Your part is the loose half of a clamp that holds a drone's water lance. The lance is an aluminium tube, 32 mm outside with a 2 mm wall, and it must not be dented.

The fixed half is a block 50 mm wide across the tube and 20 mm long along it. It has a half-round seat for the tube and stops 0.5 mm short of the tube's axis. Two M4 threads, 12 mm deep, open in that face, 20.5 mm to each side of the axis.

The jet recoils along the tube with 315 N. Other fixings share this, but size the clamp as if it held all of it by friction. It must come off with a hex key when the lance is changed. Spray and vibration are constant. Each aircraft has two, which makes 400 a year.

Friction decides the clamping force. With a coefficient of 0.15 on both halves, 315 N needs 315 / (2 × 0.15) = 1,050 N, or 525 N per screw, which is light work for an M4.

The cap is milled from 6061-T6: one outline with the half-round seat, then two holes in a jig. It matches the block's 50 × 20 mm, so the seat bears on the tube along the full 20 mm and doesn't dent it. It also stops 0.5 mm short of the axis. The 1 mm gap between the halves makes sure that the screws squeeze the tube and not the faces.

Over the tube 5 mm of metal remains. The 4.5 mm holes leave 2.25 mm on each side, to the seat and to the outer edge. At 20.5 mm high, the cap suits a stock M4 × 30 screw, which reaches 8.5 mm into the thread. The screws are ordered with a nylon locking patch, so that vibration doesn't loosen them. The four outer edges along the tube are chamfered, all others, the seat's included, are deburred, and the part is anodised.

The part in FreeCAD (millimetres):

```python
"""Lance cap."""

import FreeCAD as App
import Part
from FreeCAD import Vector

LEAD_IN = 0.5
SLIT = 1
CLEAR = {3: 3.4, 4: 4.5, 5: 5.5, 6: 6.6, 8: 9}  # ISO 273 clearance holes
LANCE_D = 32
HANGER_W = 50
LANCE_CLAMP_T, LANCE_CAP_H, LANCE_SCREW_Y = 20, 21, 20.5
SIDES = (1, -1)


def bore(part, at, way, d, depth):
    """The part with a hole from the face at that point, along way."""
    return part.cut(Part.makeCylinder(d / 2, depth, Vector(*at), Vector(*way)))


def clamp_half(width, height, thick, tube):
    """Half a tube clamp, above its slit; the tube runs along x."""
    x, y = -thick / 2, width / 2
    low, high = SLIT / 2, height
    c = LEAD_IN
    section = [
        (-y + c, low),
        (y - c, low),
        (y, low + c),
        (y, high - c),
        (y - c, high),
        (-y + c, high),
        (-y, high - c),
        (-y, low + c),
    ]
    points = [Vector(x, py, pz) for py, pz in section]
    face = Part.Face(Part.makePolygon(points + points[:1]))
    block = face.extrude(Vector(thick, 0, 0))
    return block.cut(
        Part.makeCylinder(tube / 2, thick + 2, Vector(x - 1, 0, 0), Vector(1, 0, 0))
    )


cap = clamp_half(HANGER_W, LANCE_CAP_H, LANCE_CLAMP_T, LANCE_D)
for s in SIDES:
    cap = bore(cap, (0, s * LANCE_SCREW_Y, 0), (0, 0, 1), CLEAR[4], LANCE_CAP_H)

result = cap
Part.show(result)
```
